This plate steers a tape's leader block from cartridge to reel. Origin: the arm's pivot, on the plate's underside; the lid is 8.8 mm up.

The arm turns above, on a 2.6 mm thick gear with a 6 mm bore. Its 3 mm pin passes down through the plate at radius 47.4, from -42° to 152.4°, and must stop at both ends against 7 N. The block hangs below on this pin. Its 2.8 mm peg, 9 mm from the pin, reaches 1 mm into the plate. At the start it swings about the pin from 256° to 196°, then goes straight to the arc at -38° and follows it. At the far end it turns full circles.

A gear motor, 12 x 10, lies along y = -18, its axis 3.5 mm up, facing +x at x = -13. Its worm is 8.4 across. Springs, 4.2 across, push up at (28.2, -25.3), (34, -7), (34, 17) and (20, 32). A 4 x 6 head rises through at (37, 5). Six M2 screws hold the plate down on the deck's posts, at (47, -34), (14.5, -22.5), (-74, -20), (-74, 63), (42, 51) and (10, 25). 20,000 a year.

Two followers need two tracks that agree with each other, so both go into one precision moulding. Glass-filled PBT is stiff and keeps its size.

The plate is 2.3 mm thick. The arm's pin runs in a 3.3 mm slot right through it, whose closed ends are the stops. The peg's tracks are grooves in the underside, 1.3 mm deep, which leaves 1 mm of plate above them. One groove follows the first swing and one draws the peg straight to the arc. A round recess of 11.15 mm radius lets it circle at the reel.

The same moulding has round seats for the four springs, a window for the head, an upright wall for the motor and a post for the gear. The post is 5.7 mm at its tip and takes a self-tapping screw. A 0.2 mm pad round its foot keeps the gear off the plate.

CAD program (FreeCAD, mm):

```python
"""Cam plate, placed as in the drive: the arm's pivot is at (30, 141) and the underside at z = 43.2."""

import math
import FreeCAD as App
import Part
from FreeCAD import Vector

HEIGHT = 58.4
STEEL, THIN = 1, 0.8  # sheet gauges
FLOOR_Z = 6.5
STAND_OFF = 4
DRIVE_H = 41.3
DRIVE_Z = FLOOR_Z + STEEL + STAND_OFF
DRIVE_TOP = DRIVE_Z + DRIVE_H
HEAD_EYE = (67, 146)
LEADER_PIN = (49.2, 107)
GLIDE_T = 0.2
SLIDER_TOP = DRIVE_TOP - THIN - GLIDE_T - 0.1
MODULE = 0.6
WORM_D = 7.2
WORM_L = 13
MESH = 13
ARM_TEETH = 48
POST_D = 5.8
MOTOR_W = 12
MOTOR_H = 10
MOTOR_L = 32
MOTOR_HOLES = 9
MOTOR_WALL = 1.8
TAKE_UP = (-12, 163)
ROLLERS = [(58.2, 115.7), (64, 134), (64, 158), (50, 173)]  # the tape leaves the cartridge sideways, in front of the first
PRELOAD_D = 4.2
PLATE_Z, PLATE_T, GROOVE, TRACK_W = 43.2, 2.3, 1.3, 3.3  # a leader pin, 19.5 long, passes under the plate
PLATE_SCREWS = [(77, 107), (44.5, 118.5), (-44, 121), (-44, 204), (72, 192), (40, 166)]
ARM_AT = (30, 141)
PARK_ANGLE = -42
JOIN_ANGLE = -38
GEAR_T = 2.6
PLATE_TOP = PLATE_Z + PLATE_T
ARM_Z = PLATE_TOP + 0.2 + GEAR_T
PEG_AT = 9
PEG_WAY = 188
ARM_POST_TOP = ARM_Z + STEEL + 0.15
SWING = 60
ARM_MOTOR = (ARM_AT[0] - MESH, ARM_AT[1] - (MODULE * ARM_TEETH + WORM_D) / 2, SLIDER_TOP - MOTOR_H / 2)


def polar(centre, radius, angle):
    return centre[0] + radius * math.cos(math.radians(angle)), centre[1] + radius * math.sin(math.radians(angle))


def bearing_of(a, b):
    return math.degrees(math.atan2(b[1] - a[1], b[0] - a[0]))


ARM_L, ARM_SWEEP = math.dist(ARM_AT, TAKE_UP), bearing_of(ARM_AT, TAKE_UP) - PARK_ANGLE
PARK, JOIN = polar(ARM_AT, ARM_L, PARK_ANGLE), polar(ARM_AT, ARM_L, JOIN_ANGLE)
HEADING = bearing_of(LEADER_PIN, PARK)
PEG_HOME = polar(PARK, PEG_AT, HEADING + PEG_WAY)


def at(point, z=PLATE_Z):
    return Vector(point[0], point[1], z)


def arc(a, b, c):
    return Part.Arc(at(a), at(b), at(c)).toShape()


def line(a, b):
    return Part.LineSegment(at(a), at(b)).toShape()


def prism(edges, height):
    return Part.Face(Part.Wire(edges)).extrude(Vector(0, 0, height))


def round_uprights(shape, radius):
    uprights = [e for e in shape.Edges if abs(e.tangentAt(e.FirstParameter).z) > 0.99]
    return shape.makeFillet(radius, uprights)


def block(x0, x1, y0, y1, z0, z1):
    return Part.makeBox(x1 - x0, y1 - y0, z1 - z0, Vector(x0, y0, z0))


def rounded_block(centre, length, width, radius, height):
    corner = at((centre[0] - length / 2, centre[1] - width / 2))
    return round_uprights(Part.makeBox(length, width, height, corner), radius)


def slot(a, b, width, height):
    """Round-ended straight slot, its ends centred on a and b."""
    half, way = width / 2, bearing_of(a, b)
    a_left, a_right = polar(a, half, way + 90), polar(a, half, way - 90)
    b_left, b_right = polar(b, half, way + 90), polar(b, half, way - 90)
    return prism(
        [
            arc(a_left, polar(a, half, way + 180), a_right),
            line(a_right, b_right),
            arc(b_right, polar(b, half, way), b_left),
            line(b_left, a_left),
        ],
        height,
    )


def arc_slot(centre, radius, start, sweep, width, height):
    """Round-ended slot along an arc, counter-clockwise from start."""
    half, middle, end = width / 2, start + sweep / 2, start + sweep
    inner, outer = radius - half, radius + half
    return prism(
        [
            arc(polar(centre, outer, start), polar(centre, outer, middle), polar(centre, outer, end)),
            arc(polar(centre, outer, end), polar(polar(centre, radius, end), half, end + 90), polar(centre, inner, end)),
            arc(polar(centre, inner, end), polar(centre, inner, middle), polar(centre, inner, start)),
            arc(polar(centre, inner, start), polar(polar(centre, radius, start), half, start - 90), polar(centre, outer, start)),
        ],
        height,
    )


def post(point, root, tip, d, draft=1.5):
    """Drafted round post, d across at the tip."""
    wide = d / 2 + (tip - root) * math.tan(math.radians(draft))
    return Part.makeCone(wide, d / 2, tip - root, at(point, root))


def holes(points, z0, z1, d):
    return [Part.makeCylinder(d / 2, z1 - z0, at(point, z0)) for point in points]


def motor_wall(motor, foot):
    """Upright wall with notches for a gear motor's boss and screws."""
    x, y, z = motor
    width, height = MOTOR_W + 2.4, z - foot + 2
    inset = height * math.tan(math.radians(0.6))
    wall = Part.makeWedge(
        0, 0, 0, inset, inset,
        MOTOR_WALL, height, width, width - inset, MOTOR_WALL - inset,
    )
    wall = wall.rotated(Vector(0, 0, 0), Vector(1, 0, 0), 90).translated(Vector(x, y + width / 2, foot))
    for across, w in ((0, 4.2), (-MOTOR_HOLES / 2, 1.8), (MOTOR_HOLES / 2, 1.8)):
        left, right = y + across - w / 2, y + across + w / 2
        bottom = Part.Arc(Vector(x, left, z), Vector(x, y + across, z - w / 2), Vector(x, right, z)).toShape()
        sides = Part.makePolygon(
            [Vector(x, right, z), Vector(x, right, z + 4), Vector(x, left, z + 4), Vector(x, left, z)]
        )
        notch = Part.Face(Part.Wire([bottom] + sides.Edges)).extrude(Vector(MOTOR_WALL, 0, 0))
        wall = wall.cut(notch)
    return wall


top, (mx, my, _) = PLATE_TOP, ARM_MOTOR
outline = [(-49, 115), (53.4, 115), (53.4, 103), (59, 97.4), (82.2, 97.4), (82.2, 196), (40, 210.5), (-49, 210.5)]
plate = prism(Part.makePolygon([at(p) for p in outline + outline[:1]]).Edges, PLATE_T)
plate = (
    round_uprights(plate, 2)
    .cut(arc_slot(ARM_AT, ARM_L, PARK_ANGLE, ARM_SWEEP, TRACK_W, PLATE_T))
    .cut(rounded_block((-35, TAKE_UP[1] + 4), 16, 56, 5, PLATE_T))
    .cut(rounded_block(HEAD_EYE, 5.4, 7.4, 1, PLATE_T))  # the head rises through it
)

# the block's peg swings in, draws the leader straight out of the door, and at last turns with the reel
plate = (
    plate.cut(arc_slot(PARK, PEG_AT, HEADING + PEG_WAY, SWING + 2, TRACK_W + 0.1, GROOVE))
    .cut(slot(PEG_HOME, JOIN, TRACK_W - 0.05, GROOVE))
    .cut(Part.makeCylinder(PEG_AT + TRACK_W / 2 + 0.5, GROOVE, at(TAKE_UP)))
    .cut(holes(ROLLERS, PLATE_Z, PLATE_Z + GROOVE, PRELOAD_D + 0.4))  # seats of the bearings' springs
)

for end, half in ((10, MOTOR_W / 2 + 0.3), (WORM_L + 11, WORM_D / 2 + 1)):  # room for motor and worm
    plate = plate.cut(block(mx - MOTOR_L - 2, mx + end, my - half, my + half, PLATE_Z, top))

plate = (
    plate.fuse(motor_wall(ARM_MOTOR, PLATE_Z))
    .fuse(post(ARM_AT, top, ARM_Z - GEAR_T, 9))
    .fuse(post(ARM_AT, top, ARM_POST_TOP, POST_D - 0.1, draft=0.6))
    .cut(holes([ARM_AT], PLATE_Z, HEIGHT, 1.75))
    .cut(holes(PLATE_SCREWS, PLATE_Z, top, 2.4))
)

result = plate.removeSplitter()
Part.show(result)
```
